The wheels of a delivery robot have a plain cast hub with an open centre. Each needs an outer cover that keeps water out and looks like a spoked wheel.

- The hub's outer face is a flat ring from 135 to 146 mm in diameter. This ring is the datum.
- Inside the ring is a dish 6 mm deep, with nearly straight sides.
- A boss 35 mm across stands in the middle of the dish, 0.2 mm below the ring. It has a 20 mm hole that must be covered.
- The tyre's opening is 146.6 mm across.
- Stay within 5 mm of the ring, because the robot's width is limited.
- The wheel turns at up to 200 rpm and gets knocked by kerbs.
- No screws can go into the hub from outside.
- 1,000 a year.

Without screws, the cap is bonded with tape, so it needs broad flat land and something to centre it. It is a 146 mm disc, 2 mm thick, that lies on the hub's ring and over the boss. A second ring of tape round the 20 mm hole seals it. This tape must be 0.2 mm thicker than that on the hub's ring, because the boss lies that much lower and the cap's back is flat.

On the back a low rim, 134.4 mm across and 2.5 mm deep, drops into the dish with 0.3 mm of play all round. The tape then only has to hold, not locate.

Polycarbonate takes knocks, and a thousand a year suit an injection mould. Five hairpin-shaped spokes, two rings and a central disc are raised 0.8 mm on the front. Their sides slope, so the mould opens in one straight pull. Altogether the cap stands 2.8 mm proud of the hub's ring, plus the thickness of the tape, for which the limit of 5 mm leaves 2.2 mm.

CAD program (FreeCAD, mm):

```python
"""Wheel cap. Z is the wheel's axis and points outward; the hub's ring lies at z = SHELL_FACE."""

import math
import FreeCAD as App
import Part
from FreeCAD import Vector

FLANGE_D = 146
SHELL_FACE = 19.5
DISH_R = 67
CAP_T = 2
CAP_SPOKES = 5
CAP_SPOKE = (22, 64, 12, 3)  # a hairpin: from and to which radius, its width, and that of its bead


def lathe_form(*points):
    """Revolves the outline (radius, z) about Z."""
    corners = [Vector(x, 0, z) for x, z in points]
    section = Part.Face(Part.makePolygon(corners + corners[:1]))
    return section.revolve(Vector(0, 0, 0), Vector(0, 0, 1), 360)


def rounded_rectangle(x, w, h, r, z):
    """A wire w x h with corners of radius r, centred on (x, 0, z)."""
    a, b = w / 2 - r, h / 2 - r
    edges = []
    for cx, cy, start in ((a, b, 0), (-a, b, 90), (-a, -b, 180), (a, -b, 270)):
        arc = [Vector(x + cx + r * math.cos(math.radians(start + t)),
                      cy + r * math.sin(math.radians(start + t)), z) for t in (0, 45, 90)]
        if edges:
            edges.append(Part.LineSegment(end, arc[0]).toShape())
        else:
            first = arc[0]
        edges.append(Part.Arc(*arc).toShape())
        end = arc[2]
    edges.append(Part.LineSegment(end, first).toShape())
    return Part.Wire(edges)


def pad(x, w, h, r, z0, z1, draft=0):
    """A block w x h with corners of radius r from z0 to z1, centred on x; with draft it narrows from z0 on."""
    grow = -(z1 - z0) * math.tan(math.radians(draft))
    return Part.makeLoft([rounded_rectangle(x, w, h, r, z0),
                          rounded_rectangle(x, w + 2 * grow, h + 2 * grow, r + grow, z1)], True, True)


face, (root, tip, wide, bead) = SHELL_FACE + CAP_T, CAP_SPOKE
spoke = pad(tip, 2 * (tip - root), wide, wide / 2 - 0.5, face, face + 0.8, draft=35)
spoke = spoke.cut(pad(tip, 2 * (tip - root - bead), wide - 2 * bead, wide / 2 - bead - 0.5, face, face + 0.8, draft=-35))
beyond = Part.makeBox(200, 40, 100, Vector(-100, -20, 0))
beyond.Placement = App.Placement(Vector(tip, 0, face), App.Rotation(Vector(0, 1, 0), 55))
spoke = spoke.cut(beyond)

r = FLANGE_D / 2
cap = lathe_form((0, SHELL_FACE), (r, SHELL_FACE), (r - 0.1, face + 0.8), (r - 2.5, face + 0.8), (r - 3.3, face), (16.8, face), (16, face + 0.8), (14, face + 0.8), (13.2, face),
                 (9.8, face), (9, face + 0.8), (0, face + 0.8))
rim = [e for e in cap.Edges if isinstance(e.Curve, Part.Circle) and abs(e.Curve.Radius - (r - 0.1)) < 0.01]
cap = cap.makeFillet(1, rim)
spokes = [spoke.rotated(Vector(0, 0, 0), Vector(0, 0, 1), i * 360 / CAP_SPOKES) for i in range(CAP_SPOKES)]
rib = lathe_form((DISH_R - 1, SHELL_FACE), (DISH_R - 0.9, SHELL_FACE - 2.5), (DISH_R - 0.1, SHELL_FACE - 2.5), (DISH_R + 0.2, SHELL_FACE))  # centres it in the shell's dish

result = cap.multiFuse(spokes + [rib]).removeSplitter()
Part.show(result)
```
